Design the sliding bolt that locks a drive in its bay. Origin: where its locking face crosses the drive's edge; x points toward the bay's rear, y outward.

The bay's slot runs from x -0.2 to 3.8 and is 3 high. The bolt must stand 1.8 into it and hold 100 N against the locking face. On the way in, the bay's lip must push the bolt back by itself.

The bolt runs in a greased metal channel, 6.3 x 2.7 at its mouth, centred on x 0.7, with room to y -16.7. A spring of 2.2 outer diameter pushes outward on its inner end with 2.4 N, and must stay centred.

A lever's finger enters from the -x side as far as x 1.7. Shut, it fills y -5.8 to -3.6 and stops the bolt's outward travel. Opening, it draws the bolt in 4.0. With the finger held still, the bolt must still go in 1.8.

Yearly quantity: 100,000, with no relubrication in service.

Everything the bolt does happens in one plane, so it is a single outline of constant 2.2 thickness. That suits pressing and sintering. Stainless steel resists corrosion, and its pores hold oil for life.

The nose is 3.6 long with a square locking face. Behind it a 30° ramp starts 0.1 inside the drive's edge, so the lip cannot catch on a step.

The body is 5.8 wide, 0.25 clear of each channel wall at the mouth. Its notch is 4.25 long, which leaves 2.05 beside the 2.2 finger: enough for the 1.8 stroke with the finger still. It is 4.2 deep, 0.3 past the fingertip.

That leaves a web of 1.6, the weakest section. With 100 N at mid-nose, about 9 N reacts at the tail, 10 away: 90 N·mm on 0.94 mm³, or about 95 MPa.

A recess 0.8 deep in the tail centres the spring. Corners are rounded 0.2 for the press tools.

The model, in CadQuery:

```python
"""Catch."""

from math import radians, tan
import cadquery as cq

WIDTH = 38.4
EDGE = WIDTH / 2
PIN_AT = (-10.6, EDGE - 3.8)
ARM_YS = (-2, 0.2)
NOSE_W = 3.6
NOSE_H = 1.8
RAMP, RAMP_FOOT = 30, -0.1  # one flat ramp from inside the block; it passes the host's lip under a push of 3 to 7 N
CATCH_W = 5.8
CATCH_T = 2.2
CATCH_L = 11.9
CATCH_R = 0.2
NOTCH_L, NOTCH_DEPTH, SHOULDER = 4.25, 4.2, -0.1  # the notch lets the nose go in while a thumb holds the lever shut
SPRING_BORE = 2.35
SPRING_SEAT = 0.8
FLANK = PIN_AT[1] + ARM_YS[0] - EDGE


def catch_outline():
    left, seat = NOSE_W - CATCH_W, SPRING_BORE / 2 + CATCH_R
    middle, notch = left + CATCH_W / 2, left + NOTCH_DEPTH
    corners = [(left, -CATCH_L), (middle - seat, -CATCH_L), (middle - seat, SPRING_SEAT - CATCH_L),
               (middle + seat, SPRING_SEAT - CATCH_L), (middle + seat, -CATCH_L), (NOSE_W, -CATCH_L),
               (NOSE_W, RAMP_FOOT), (NOSE_W - (NOSE_H - RAMP_FOOT) / tan(radians(RAMP)), NOSE_H), (0, NOSE_H), (0, SHOULDER),
               (left, SHOULDER), (left, FLANK + NOTCH_L), (notch, FLANK + NOTCH_L), (notch, FLANK), (left, FLANK)]
    return cq.Workplane("XY").polyline(corners).close()


catch = catch_outline().extrude(CATCH_T).edges("|Z").fillet(CATCH_R)

result = catch
```
